Four AA cells power a toy. At each end of the series one contact brings the current out of the battery bay to a soldered wire. The same piece must work at a cell's plus pole and, at the other end, as the base of a coil spring: 5 mm outside, 0.45 mm wire, pressing with 4 N.

Datum: the cell's axis on the bay's end wall. A slot against the wall, 10.3 mm wide and 0.55 mm thick, is open from below. The ribs that form it cover 1.65 mm at each edge. The bay's roof starts 7.4 mm above the axis and is 1.5 mm thick. An opening in it, 3.6 by 1 mm, lies against the wall, above the cell.

Current is 0.6 A, with 1.3 A at starts. Cells get changed often and may leak. 200,000 a year. The contact must stay put when the cells are out.

The piece has to conduct, take solder and bend once without cracking, so it is stamped from 0.4 mm brass C260 and nickel-plated against corrosion.

The plate is 10 mm wide and slides up the slot until its shoulders meet the roof. A 3 mm tag passes through the opening and is bent over the roof, with a 0.4 mm inside radius. The bend locks the contact without any other part. The 3.7 mm leg then lies on top, where its 1.2 mm eye takes the wire. The narrowest section, beside the eye, is 1.8 × 0.4 = 0.72 mm², or 1.8 A/mm² at a start.

On the cell's axis a hollow emboss stands 0.8 mm high, 4 mm across at its foot and 2.4 mm at its tip. It meets the cell's plus pole. At the other end it centres the spring, whose inside is 4.1 mm, for soldering.

CAD program (build123d, mm):

```python
"""End contact."""

import math
from build123d import *

CELL_PITCH = 14.7
CELL_Z = 27.4
BAY_ROOF = 34.8
BAY_WALL = 1.5
CONTACT_T = 0.4
CONTACT_FOOT = 23
CONTACT_MARGIN = 5
EMBOSS_D = 2.4
EMBOSS_H = 0.8
TAG_W, TAG_LEG, TAG_BEND, TAG_HOLE_D, TAG_HOLE_IN = 3, 3.7, 0.4, 1.2, 1.4  # the tags pass through the roof and are bent over
UP = (Align.CENTER, Align.CENTER, Align.MIN)
CUT = Mode.SUBTRACT
BAY_TOP = BAY_ROOF + BAY_WALL
BRIDGE_W, END_W = CELL_PITCH + 2 * CONTACT_MARGIN, 2 * CONTACT_MARGIN
TAG_ROOT = BAY_TOP - TAG_BEND - CELL_Z
TAG_TIP = TAG_ROOT + math.pi / 2 * (TAG_BEND + CONTACT_T / 2) + TAG_LEG


def cone(d0, d1, z0, z1, mode=Mode.ADD):
    """A cone, d0 across at z0 and d1 at z1."""
    (low, d_low), (high, d_high) = sorted([(z0, d0), (z1, d1)])
    with Locations((0, 0, low)):
        Cone(d_low / 2, d_high / 2, high - low, align=UP, mode=mode)


def contact_poles(width):
    return [-CELL_PITCH / 2, CELL_PITCH / 2] if width == BRIDGE_W else [0]


def contact_outline(width):
    """A contact's blank about the cells' axis: corners as (x, y, radius), with a tag over each pole."""
    foot, top = CONTACT_FOOT - CELL_Z, BAY_ROOF - CELL_Z
    tags = [(pole + side * TAG_W / 2, y, r) for pole in contact_poles(width)[::-1] for side, y, r in ((1, top, 0.2), (1, TAG_TIP, 1.2), (-1, TAG_TIP, 1.2), (-1, top, 0.2))]
    return [(width / 2, foot, 0.5), (width / 2, top, 1.2), *tags, (-width / 2, top, 1.2), (-width / 2, foot, 0.5)]


bent = True
width = END_W
bent = bent

with BuildSketch() as blank:
    corners = contact_outline(width)
    Polygon(*[c[:2] for c in corners], align=None)
    for x, y, r in corners:
        fillet(blank.vertices().sort_by_distance((x, y))[0], r)
    if width == END_W:
        with Locations((0, TAG_TIP - TAG_HOLE_IN)):
            Circle(TAG_HOLE_D / 2, mode=CUT)
with BuildPart() as part:
    extrude(blank.sketch, CONTACT_T, dir=(0, 0, 1))
    if bent:
        legs = split(part.part, Plane.XZ.offset(TAG_LEG - TAG_TIP), Keep.BOTTOM, mode=Mode.PRIVATE)
        split(bisect_by=Plane.XZ.offset(-TAG_ROOT))
        fold = Axis((0, TAG_ROOT, CONTACT_T + TAG_BEND), (1, 0, 0))
        revolve(part.faces().group_by(Axis.Y)[-1], fold, 90)
        add((Pos(0, TAG_ROOT + TAG_LEG - TAG_TIP) * legs).rotate(fold, 90))
    with Locations(*[(x, 0) for x in contact_poles(width)]):  # embosses: each meets a cell's plus or centres a spring
        cone(EMBOSS_D + 2 * EMBOSS_H, EMBOSS_D, CONTACT_T, CONTACT_T + EMBOSS_H)
        cone(EMBOSS_D + 2 * EMBOSS_H, EMBOSS_D, 0, EMBOSS_H, CUT)

result = part.part
```
